A spring plunger locks a drone's liquid tank by reaching through a hollow frame beam, and it needs something to screw into. The beam is a 40 mm wide box with 2 mm walls and a 15 mm hole through both upright walls; take its outer face as datum. The plunger comes in from there: M12, threaded for 42 mm, with a 17 mm hexagon that stops at the datum, tightened with 5 N m. Its pin stands out on the far side and carries 240 N upwards, 58 mm from the datum. The tank's wall is 47 mm from the datum and can shift 1.5 mm. Cables and a hose run through the beam, right under the hole, and must not touch a thread. It gets wet with pesticide. Two go in each drone, 1,200 a year.

The beam's 2 mm walls can't hold a thread, and a bare M12 thread would saw at the cables. A smooth sleeve through both walls solves both. It is 14.9 mm across for a bonded fit in the 15 mm holes, turned from 6061 and anodised.

An 18 × 2 mm flange on the tank's side sets its depth and leaves 5 mm to the tank. The pin's load levers on the beam: the inner wall takes 240 × 57 / 38 = 360 N, or 12 MPa on 15 × 2 mm.

Only the last 20 mm, at the flange end, are threaded. The rest is bored 12.2 mm so that the plunger passes freely. Tightening gives about 5 / (0.2 × 0.012) = 2.1 kN, and the bored length, with 1.35 mm of wall, carries it at about 36 MPa. More wall would mean a larger hole in the beam and less height for the cables.

The model, in build123d:

```python
"""Catch sleeve. Bonded through both webs of a side beam with epoxy, its flange towards the tank; it keeps the plunger's thread off the lines. Drawn upright, though it lies level in the drone: z = 0 is the beam's outer face, and z points away from the tank."""

from build123d import *

PITCH = {3: 0.5, 4: 0.7, 5: 0.8, 6: 1, 8: 1.25, 10: 1.5, 12: 1.75}
TAP_DRILL = {3: 2.5, 4: 3.3, 5: 4.2, 6: 5, 8: 6.8, 10: 8.5, 12: 10.2}
UP, DOWN = (0, 0, 1), (0, 0, -1)
BEAM_W = 40
TANK_CATCH_THREAD = 12
CATCH_SLEEVE_HOLE, CATCH_SLEEVE_THREAD, CATCH_FLANGE_D, CATCH_FLANGE_T = 15, 20, 18, 2  # each plunger screws into a bonded sleeve


def outline(points, radius=0, plane=Plane.XY):
    """A polygon with rounded corners."""
    with BuildSketch(plane) as sketch:
        Polygon(*points, align=None)
        if radius:
            fillet(sketch.vertices(), radius)
    return sketch.sketch


def turned(profile, axis=Axis.Z, mode=Mode.ADD):
    """Revolves a profile: (radius, z) about Z, or (x, radius) about X."""
    revolve(outline(profile, plane=Plane.XZ), axis, mode=mode)


def hole(at, along, d, depth, **more):
    """A drilled hole; depth is that of its full diameter."""
    return dict(at=tuple(at), along=tuple(along), d=d, depth=depth, **more)


def tapped(at, along, size, depth, through=False, **fine):
    """A tapped hole with depth of full thread; a fine thread names its pitch."""
    depth += 2 * PITCH[size] * through
    return hole(at, along, round(size - fine["pitch"] - 0.01, 1) if fine else TAP_DRILL[size], depth + 2 * PITCH[size], tap=size, tap_depth=depth, **fine)


def drill(holes):
    for h in holes:
        r = h.get("ream", h["d"]) / 2
        mouth = [(h["tap"] / 2, 0), (h["tap"] / 2, h["tap_depth"]), (r, h["tap_depth"])] if "tap" in h else [(r, 0)]
        if "countersink" in h:
            mouth = [(h["countersink"] / 2, 0), (r, h["countersink"] / 2 - r)]
        with BuildPart(mode=Mode.PRIVATE) as tool:
            turned([(0, 0), *mouth, (r, h["depth"]), (0, h["depth"] + 0.6 * r)])
        add(Plane(h["at"], z_dir=h["along"]) * tool.part, mode=Mode.SUBTRACT)


CATCH_SLEEVE_L, CATCH_SLEEVE_R = BEAM_W + CATCH_FLANGE_T, (CATCH_SLEEVE_HOLE - 0.1) / 2
CATCH_SLEEVE_PROFILE = [(CATCH_SLEEVE_R - 0.5, 0), (CATCH_SLEEVE_R, -0.5), (CATCH_SLEEVE_R, -BEAM_W), (CATCH_FLANGE_D / 2, -BEAM_W), (CATCH_FLANGE_D / 2, -CATCH_SLEEVE_L)]
CATCH_SLEEVE_HOLES = [hole((0, 0, 0), DOWN, TANK_CATCH_THREAD + 0.2, CATCH_SLEEVE_L - CATCH_SLEEVE_THREAD), tapped((0, 0, -CATCH_SLEEVE_L), UP, TANK_CATCH_THREAD, CATCH_SLEEVE_THREAD, True)]

with BuildPart() as part:
    turned([(0, 0), *CATCH_SLEEVE_PROFILE, (0, -CATCH_SLEEVE_L)])
    drill(CATCH_SLEEVE_HOLES)

result = part.part
```
